Design the rear cover of a gearbox that is filled with oil for life. Stations run from the face that meets an adapter block toward the gears, in mm.

- Block: bore 60, which centres the cover.
- Housing: outside 90, face at 14, bore 71. A ring gear inside it begins at 31.5.
- The housing's face has four M4 threads on an 80 circle and four M5 threads between them. The M5 screws come from the block, through the cover.
- Input shaft: seal 25 × 47 × 7, then ball bearing 6005 (47 outside, 12 wide) at 2.5 to 14.5, followed by 1.75 mm for an elastic ring.
- Rear cup of the output bearing: 47 outside, 11.5 wide, at 19 to 30.5, with a 1 mm shim behind it.
- Peak load on the cup: about 5 kN across and 4 kN toward the block, at up to 80 °C.
- 3,000 a year.

Seal, ball bearing and cup all measure 47 outside, so one bore takes all three and keeps them in line. The cover is turned from 6061-T6 bar. The cup's seat and the 70.99 spigot come from one chucking, because together they place the output shaft in the housing.

Aluminium grows more than the steel cup, by about 0.033 mm over 60 K. The seat is therefore bored 0.05 tight and still grips at 80 °C.

Two circlip grooves do the rest. The one at 16.25 backs up shim and cup: 4 kN on its 189 mm² shoulder is 21 MPa. The other keeps the ball bearing from moving toward the block.

A nose of 59.95 by 7.5 centres the block and makes room for the seal. An O-ring groove in the spigot keeps the oil in. Four M4 heads rest on seats 6 mm below the face, so the cover closes the gearbox without the block; four plain 5.5 mm holes let the block's screws through.

CAD program (build123d, mm):

```python
"""Input cover. The face that meets the block is z = 0. One bore takes the seal, the input shaft's ball bearing and the rear cup."""

import math
from build123d import *

LEAD_IN = 0.5
SPIGOT_PLAY, CLOSE_FIT = 0.05, 0.01  # come off a large spigot, and off a seat that centres gears
CLEAR = {3: 3.4, 4: 4.5, 5: 5.5, 6: 6.6, 8: 9}
BLOCK_T = 45
BLOCK_BORE_D = 60
COVER_T, BARREL_D = 14, 90
COVER_SPIGOT_D = 71
COVER_NOSE_L = 7.5
COVER_PCD = 80
COVER_ORING, COVER_GROOVE_W, COVER_GROOVE_AT = (68, 2), 2.65, 18
COVER_SINK_D, COVER_SINK = 7.5, 6
REAR_TAPER, CARRIER_Z = (25, 47, 15, 11.5), 64  # 32005 X: bore, outside, width, width of the cup
INPUT_BEARING = (25, 47, 12)
COVER_CLIP = (49.5, 1.75, 1.85)  # DIN 472
SHIM = (41, 47, 1)
ELASTIC_GAP = 1.75
CUP_CLIP_Z = CARRIER_Z - SHIM[2] - COVER_CLIP[1]
INPUT_BEARING_Z = CUP_CLIP_Z - ELASTIC_GAP - INPUT_BEARING[2]
UP = (Align.CENTER, Align.CENTER, Align.MIN)


def section(*corners):
    """Half a round piece, to revolve about z. A corner is (r, z), or (r, z, radius) if it is rounded."""
    with BuildSketch(Plane.XZ) as half:
        Polygon(*[c[:2] for c in corners], align=None)
        for r, z, radius in (c for c in corners if len(c) == 3):
            fillet(half.vertices().sort_by_distance((r, z, 0))[0], radius)
    return half.sketch


def band(d0, d1, z, width):
    """The section of a ring or a groove between two diameters."""
    return section((d0 / 2, z), (d1 / 2, z), (d1 / 2, z + width), (d0 / 2, z + width))


def journal(d, z0, z1):
    """A seat that starts with a lead-in at z0 and runs to z1."""
    return [(d / 2 - LEAD_IN, z0), (d / 2, z0 + math.copysign(LEAD_IN, z1 - z0)), (d / 2, z1)]


COVER_END = CARRIER_Z + REAR_TAPER[3] - BLOCK_T
COVER_REAR = [*journal(BLOCK_BORE_D - SPIGOT_PLAY, -COVER_NOSE_L, 0), *journal(BARREL_D, 0, COVER_T - LEAD_IN)]
COVER_FRONT = [*journal(COVER_SPIGOT_D - CLOSE_FIT, COVER_END, COVER_T), *journal(BARREL_D, COVER_T, LEAD_IN)]
REAR_CUP_SEAT_D = REAR_TAPER[1] - 0.05  # still tight when the aluminium is warm
COVER_BORE = [(REAR_CUP_SEAT_D / 2 + LEAD_IN, COVER_END), (REAR_CUP_SEAT_D / 2, COVER_END - LEAD_IN), (REAR_CUP_SEAT_D / 2, CUP_CLIP_Z - BLOCK_T + 1),
              (INPUT_BEARING[1] / 2, CUP_CLIP_Z - BLOCK_T + 0.5)]
COVER_CLIP_GROOVES = [INPUT_BEARING_Z - COVER_CLIP[2] - BLOCK_T, CUP_CLIP_Z - BLOCK_T]

bore = INPUT_BEARING[1] / 2
with BuildPart() as cover:
    revolve(section(*COVER_REAR, *COVER_FRONT[-3::-1], *COVER_BORE, (bore, LEAD_IN - COVER_NOSE_L), (bore + LEAD_IN, -COVER_NOSE_L)), Axis.Z)
    revolve(band(COVER_ORING[0], COVER_SPIGOT_D, COVER_GROOVE_AT, COVER_GROOVE_W), Axis.Z, mode=Mode.SUBTRACT)
    for z in COVER_CLIP_GROOVES:
        revolve(band(INPUT_BEARING[0], COVER_CLIP[0], z, COVER_CLIP[2]), Axis.Z, mode=Mode.SUBTRACT)
    with PolarLocations(COVER_PCD / 2, 4, 45):
        Hole(CLEAR[5] / 2)
    with PolarLocations(COVER_PCD / 2, 4):
        Hole(CLEAR[4] / 2)
        Cylinder(COVER_SINK_D / 2, COVER_SINK, align=UP, mode=Mode.SUBTRACT)

result = cover.part
```
